The output of a robot joint passes 1,147 N m at peak from a gear's cup to the next link, and the link's tilting moment of 850 N m to a bearing round the cup; 600 a year. Measured from the link's end face, the link offers a 160 mm socket, 20 mm deep, with twenty radial M6 screws 10 mm in and a slot for a 3 mm pin 3.5 mm in. Going the other way, the cup's 72 mm boss bears at 0, held by eight M12 screws from the link's side on a 54 mm circle and centred by a 36 mm plug that stands 3 mm out of it. A 3 mm pin stands 2 mm out of the boss too, 32.5 mm from the axis and in line with the socket's slot. The cup itself is 115 mm across, and round it sits a 130 x 160 x 15 mm roller bearing from 6 to 21 mm, whose inner ring a 5 mm nut, M129 x 1, clamps.

I need a spigot, a web for the cup and a bearing seat round the cup, all true to each other, so this is one turned piece. The neck has to fit between a 115 mm cup and a 130 mm bearing. It is bored 118 mm, which clears the cup by 1.5 mm and leaves 6 mm of wall. At 850 N m that sees about 12 MPa.

The spigot is 159.9 mm, for 0.1 mm of play. A 112 mm recess, 13 mm deep, sinks the M12 heads below its end and leaves a 7 mm web. With about 40 kN in each screw, friction holds 8 x 40 kN x 0.15 x 27 mm = 1,300 N m, just above the peak.

The radial M6 holes have 12.4 mm of thread. I choose 7075-T6 for these threads and for the fine one on the neck, at a third of steel's weight.

CAD program (CadQuery, mm):

```python
"""Large output flange. z = 0 is the nose of the joint's housing, and z rises toward the gear;
the link's end face, from which the brief measures, is at z = -1."""

from math import radians, tan
import cadquery as cq

PITCH = {3: 0.5, 4: 0.7, 5: 0.8, 6: 1, 8: 1.25, 10: 1.5, 12: 1.75}
TAP_DRILL = {3: 2.5, 4: 3.3, 5: 4.2, 6: 5, 8: 6.8, 10: 8.5, 12: 10.2}
CLEARANCE = {3: 3.4, 4: 4.5, 5: 5.5, 6: 6.6, 8: 9, 10: 11, 12: 13.5}
SUNK = 0.4  # a countersunk head lies this far under a round face
LEAD_IN = 0.5
SLIP = 0.1  # of what slides into a housing
RING_FIT = 0.01  # of a bearing's ring on its seat
GAP = 1  # between a housing's nose and the link that it turns
BAND = 1

# Screws are thread, length and count; recess is a diameter and a length; cross is the output bearing's bore, diameter and width.
branch_d, spigot_d, spigot_h, radial = 174, 160, 20, (6, 16, 20)
cup_d, boss_d, boss_bore = 115, 72, 36
recess, out_pcd, out_screw = (112, 13), 54, (12, 25, 8)
cross, nut_h, fine = (130, 160, 15), 5, 1
band_d = branch_d - 2 * BAND
cross_z = nut_h
cross_end = cross_z + cross[2]
nut_end = cross_end + nut_h

CLOCK_PIN, CLOCK_PIN_L = 3, 10  # clocks each motor casing, output flange and spigot
OUTPUT_PIN_IN = 2
CUP_ROOM = 1.5
KEY_Z = 3.5
KEY_OUT = 3


def chamfered(points):
    """An outline of (r, z) or (r, z, chamfer), with its chamfers worked in."""
    out = []
    for k, (r, z, *size) in enumerate(points):
        if not size:
            out.append((r, z))
            continue
        for other in (points[k - 1], points[(k + 1) % len(points)]):
            step = (cq.Vector(*other[:2]) - cq.Vector(r, z)).normalized() * size[0]
            out.append((r + step.x, z + step.y))
    return out


def turned(points):
    """A turned piece from its half section of (r, z)."""
    return cq.Workplane("XZ").polyline(chamfered(points)).close().revolve(360, (0, 0, 0), (0, 1, 0))


def blind_hole(d, depth, tap=0, thread=0):
    """What a drill and a tap take out, from the origin along -z."""
    r = d / 2
    wall = [(tap / 2, 0.01), (tap / 2, -thread), (r, -thread)] if tap else [(r, 0.01)]
    return turned([(0, 0.01), *wall, (r, -depth), (0, -depth - r / tan(radians(70)))])


# The spigot for the next link, a web for the cup, and a neck round the cup that carries the output bearing.
rim, front, recess_r, bore = (spigot_d - SLIP) / 2, -GAP - spigot_h, recess[0] / 2, boss_bore / 2
seat, thread_r, step_z = (cross[0] + RING_FIT) / 2, (cross[0] - 1) / 2, cross_end - 2.5 * fine
shoulder = cross[0] / 2 + round((cross[1] - cross[0]) / 8)
room, web_z = cup_d / 2 + CUP_ROOM, front + recess[1]

output = turned([
    (recess_r, front, LEAD_IN), (rim, front, LEAD_IN), (rim, -GAP, LEAD_IN),
    (shoulder, -GAP), (shoulder, cross_z), (seat, cross_z),
    (seat, step_z, 0.3), (thread_r, step_z), (thread_r, nut_end, 0.7 * fine),
    (room, nut_end, 0.3), (room, -GAP), (bore, -GAP, LEAD_IN),
    (bore, web_z, LEAD_IN), (recess_r, web_z),
])

# Output screws, through the web
web = spigot_h - recess[1]
output = output.cut(
    cq.Workplane("XY", origin=(0, 0, web_z - 1))
    .polarArray(out_pcd / 2, 180 / out_screw[2], 360, out_screw[2])
    .circle(CLEARANCE[out_screw[0]] / 2)
    .extrude(web + 2)
)

# Output pin
output = output.cut(
    blind_hole(CLOCK_PIN + 0.1, OUTPUT_PIN_IN + 1).translate((boss_d / 2 - CLOCK_PIN - 0.5, 0, -GAP))
)

# Radial screws, half a step off the axes
m = radial[0]
thread = radial[1] + SUNK - (band_d - spigot_d) / 2 + 2 * PITCH[m]
radial_hole = blind_hole(TAP_DRILL[m], thread + 2 * PITCH[m], m, thread).rotate((0, 0, 0), (0, 1, 0), 90).val()
output = output.cut(
    cq.Workplane("XY", origin=(0, 0, -GAP - spigot_h / 2))
    .polarArray(spigot_d / 2, 180 / radial[2], 360, radial[2])
    .eachpoint(lambda loc: radial_hole.moved(loc), True)
)

# The pin on the spigot fits the socket one way only, which is the axis's zero.
output = output.cut(
    blind_hole(CLOCK_PIN, CLOCK_PIN_L - KEY_OUT + 1)
    .rotate((0, 0, 0), (0, 1, 0), 90)
    .translate((spigot_d / 2, 0, -GAP - KEY_Z))
)

result = output
```
